A tape drive needs one base, 20,000 a year, that keeps its parts aligned under a 30 N cartridge push and lets cooling air pass lengthwise below; places are (x,y) from the centre line and the canister's end wall, heights z from a level 3 mm below the underside of its floor. Above stand 3 mm press-fit roller posts on z 46 at (-50,241), (-45,217.2), (-21.6,187.2), (-2,187); M3 pillars on z 46.6 at (±52,171), (±66,303), (-27,276), (-36,234); a guide rod on z 41 at (-11.3,206.6); the cartridge on z 50 at (-33,304) and (48,304), each with a 3 mm press-fit locating pin, and at (-24,404) and (28,404); and, on z 38, loader feet (-64/68,332/390), crank (2,312) and five sensors. From z 35 hang 56 mm reel motors at (2,366), (24,247), a gear motor (35.2,312) and a stepper (-23.7,222.4), with a circuit board at z 12.6, while M3 screws enter at z 28 through x ±73 (y 292,373), y 162.5 (x ±67) and y 415 (x ±45).

Supports at five heights, all in one alignment, point to a casting: bent sheet would need a separate riser for each. I choose die-cast aluminium A380, with the pads milled and the holes finished afterwards.

A 3 mm plate between z 35 and 38 takes feet above and motors below. A rim runs down all round, about 3.2 mm thick at the plate and 2.3 mm at its edge. The die parts at z 28, level with the side screws, with 1° of draft outside and 1.5° inside. Bosses under the plate carry the screws for the board and the outer faces.

Posts, pillars, rod and cartridge stand on raised pads, so only small areas need milling. The press holes are reamed to 2.98 mm for a light interference on 3 mm pins. Openings about 116 mm wide in the front and rear walls pass the air, and four windows in the plate pass cables.

CAD program (CadQuery, mm):

```python
"""Deck."""

from math import cos, radians, sin
import cadquery as cq

THIN = 1.0
M3 = 3.0
M3_CLEAR = 3.4
M2_CLEAR = 2.4


def polar(r, angle, about=(0, 0)):
    return about[0] + r * cos(radians(angle)), about[1] + r * sin(radians(angle))


MOUNTS = (292, 373)
MOUNT_Z = 28
BOARD = 1.6
DRIVE_X = 74
DRIVE_REAR = 165
DRIVE_FRONT = 416
DRIVE_BOTTOM = 7
LID_SCREWS = (-67, 67)
BEZEL_SCREWS = (-45, 45)
DUCT_X = 58
DUCT_Z = 27.5
DECK_X, DECK_REAR, DECK_Z, DECK_PLATE, DECK_DRAFT = DRIVE_X - THIN, DRIVE_REAR - 2.5, 38, 3, 1.0
MAIN_Z = 11
MAIN_SCREWS = [(x, y) for x in (-62, 62) for y in (182, 276, 404)]
CARTRIDGE = (109, 125, 24.5)
BAY_X = 2
SEAT_Z = 50
DATUMS = [(-33, 304), (48, 304)]
REAR_PADS = [(BAY_X + s * 26, 404) for s in (-1, 1)]
TAPE_Z = SEAT_Z + CARTRIDGE[2] / 2
GUIDE_SCREWS, GUIDE_SCREW_X = (332, 390), 66
MODULE = 0.8
GEAR_TEETH = 66
PINION_TEETH = 17
MESH = MODULE * (GEAR_TEETH + PINION_TEETH) / 2
CRANK_AT = (BAY_X, 312)
LOADER_MOTOR = (CRANK_AT[0] + MESH, CRANK_AT[1])
SENSORS, READER = {"cartridge": (55, 323), "home": (42, 284), "protect": (51, 404), "parked": (-65, 315)}, (-50, 402)
SUPPLY = (BAY_X, 366)
TAKE_UP = (24, 247)
MOTOR_Z = DECK_Z - DECK_PLATE
MOTOR_BOLTS = 15
GEARBOX_BOLTS = 6.5
STEPPER_BOLTS = 10
CARRIAGE_AT = (-17.5, 214.5)
HEAD_TURN = 38
ROLLER_AHEAD = 20
ROLLER_ASIDE = 19
POST_BOSS_Z = 46
PRESS_HOLE = 2.98
CARRIAGE_HALF = 10
HEAD_TRAVEL = 4.5


def by_carriage(u, v):
    """A place on the deck, from CARRIAGE_AT: u runs at HEAD_TURN degrees from x, v square to it, toward the front."""
    return polar(v, HEAD_TURN + 90, polar(u, HEAD_TURN, CARRIAGE_AT))


ROLLERS = [(-50, 241), by_carriage(-ROLLER_AHEAD, ROLLER_ASIDE), by_carriage(-ROLLER_AHEAD, -ROLLER_ASIDE), (-2, 187)]
GUIDE_ROD, LEAD_SCREW = by_carriage(0, -CARRIAGE_HALF), by_carriage(0, CARRIAGE_HALF)
TRACK_Z, RIB_Z, PILLAR, PILLARS = 83.5, 81.6, 35, [(-52, 171), (52, 171), (-66, 303), (66, 303), (-27, 276), (-36, 234)]
SLEEVE = 2 * (TRACK_Z - HEAD_TRAVEL - TAPE_Z)
MOTOR_SCREWS = [polar(MOTOR_BOLTS, 90 + 120 * k, at) for at in (SUPPLY, TAKE_UP) for k in range(3)]
LOADER_SCREWS = [polar(GEARBOX_BOLTS, a, LOADER_MOTOR) for a in (90, 270)]
STEPPER_SCREWS = [by_carriage(0, CARRIAGE_HALF + s * STEPPER_BOLTS) for s in (-1, 1)]
GUIDE_FEET = [(BAY_X + s * GUIDE_SCREW_X, y) for s in (-1, 1) for y in GUIDE_SCREWS]
SENSOR_SCREWS = [*SENSORS.values(), READER]


def level(z):
    return cq.Workplane("XY", origin=(0, 0, z))


def windows(z, w, h, points, r):
    """Rectangles with rounded corners, drawn at height z."""
    return level(z).pushPoints(points).rect(w - 2 * r, h - 2 * r).offset2D(r)


def discs(z, d, points):
    return level(z).pushPoints(points).circle(d / 2)


DECK_PADS = [(POST_BOSS_Z, 7, ROLLERS), (RIB_Z - PILLAR, 7, PILLARS), (SEAT_Z, 7.5, DATUMS), (TAPE_Z - SLEEVE / 2 - HEAD_TRAVEL, 7, [GUIDE_ROD]), (SEAT_Z, 5, REAR_PADS)]
DECK_HOLES = [(PRESS_HOLE, "ream", POST_BOSS_Z, POST_BOSS_Z - MOTOR_Z, ROLLERS), (PRESS_HOLE, "ream", SEAT_Z, SEAT_Z - MOTOR_Z, DATUMS),
              (PRESS_HOLE, "ream", DECK_PADS[3][0], DECK_PADS[3][0] - MOTOR_Z, [GUIDE_ROD]), (M3, "tap", RIB_Z - PILLAR, RIB_Z - PILLAR - MOTOR_Z, PILLARS),
              (M3, "tap", DECK_Z, 6, GUIDE_FEET + SENSOR_SCREWS + [CRANK_AT]), (M3_CLEAR, "drill", DECK_Z, DECK_PLATE, MOTOR_SCREWS),
              (M2_CLEAR, "drill", DECK_Z, DECK_PLATE, LOADER_SCREWS + STEPPER_SCREWS), (4.5, "drill", DECK_Z, DECK_PLATE, [LOADER_MOTOR, LEAD_SCREW]),
              (14, "bore", DECK_Z, DECK_PLATE, [SUPPLY, TAKE_UP])]
DECK_TAPS = [*[((s * DECK_X, y, MOUNT_Z), (-s, 0, 0)) for s in (-1, 1) for y in MOUNTS], *[((x, DECK_REAR, MOUNT_Z), (0, 1, 0)) for x in LID_SCREWS],
             *[((x, DRIVE_FRONT - 1, MOUNT_Z), (0, -1, 0)) for x in BEZEL_SCREWS], *[((*at, MAIN_Z + BOARD), (0, 0, 1)) for at in MAIN_SCREWS]]
DECK_TAP_DEPTH, CABLE_WINDOWS = 7, [(-30, 264, 28), (52, 348, 12), (-48, 350, 12), (19, 281, 12)]  # middle and width


def deck_casting():
    rear, front, rim = DECK_REAR, DRIVE_FRONT - 1, DRIVE_BOTTOM + THIN + 0.2
    middle, length = [(0, (rear + front) / 2)], front - rear

    body = windows(MOUNT_Z, 2 * DECK_X, length, middle, 3).extrude(DECK_Z - MOUNT_Z, taper=DECK_DRAFT)
    body = body.union(windows(MOUNT_Z, 2 * DECK_X, length, middle, 3).extrude(rim - MOUNT_Z, taper=DECK_DRAFT))

    # The hollow underneath, less the screw bosses
    hollow = windows(rim, 2 * (DECK_X - 2.6), length - 2 * 2.6, middle, 2).extrude(MOTOR_Z - rim, taper=1.5)
    for (x, y, z), way in DECK_TAPS:
        if way[2]:
            boss = discs(MOTOR_Z, 7.4, [(x, y)]).extrude(z - MOTOR_Z, taper=1.3)
        else:
            w, h = [17 if along else 6.8 for along in way[:2]]
            boss = windows(MOTOR_Z, w, h, [(x, y)], 2).extrude(z - 4 - MOTOR_Z, taper=1.5)
        hollow = hollow.cut(boss)
    hollow = hollow.cut(discs(MOTOR_Z, 7, GUIDE_FEET + SENSOR_SCREWS + [CRANK_AT]).extrude(-3, taper=2))
    body = body.cut(hollow)

    # Ducts through the rear and front walls
    for y, z in ((rear - 1, DUCT_Z), (front - 5, MOUNT_Z - 4)):
        duct = (
            cq.Workplane("XZ", origin=(0, y, 0))
            .polyline([(-DUCT_X, rim - 1), (DUCT_X, rim - 1), (DUCT_X - 2, z), (2 - DUCT_X, z)])
            .close()
            .extrude(-6)
            .edges("|Y and >Z")
            .fillet(2)
        )
        body = body.cut(duct)

    for z, d, places in DECK_PADS:
        body = body.union(discs(DECK_Z, d, places).extrude(z - DECK_Z, taper=1.5))

    # Round the hollow's ceiling edge and the feet of the pads
    plates = sorted(body.faces("|Z").vals(), key=lambda f: f.Area())[-2:]
    under, top = sorted(plates, key=lambda f: f.Center().z)
    edges = [*under.outerWire().Edges(), *[e for wire in top.innerWires() for e in wire.Edges()]]
    body = body.newObject(edges).fillet(0.6)

    for x, y, width in CABLE_WINDOWS:
        body = body.cut(windows(DECK_Z, width, 6, [(x, y)], 2).extrude(-DECK_PLATE, taper=3))
    return body


part = deck_casting()
for d, _, z, depth, places in DECK_HOLES:
    part = part.cut(discs(z, d, places).extrude(-depth))
for at, way in DECK_TAPS:
    part = part.cut(cq.Workplane(cq.Plane(origin=at, normal=way)).circle(M3 / 2).extrude(DECK_TAP_DEPTH))

result = part
```
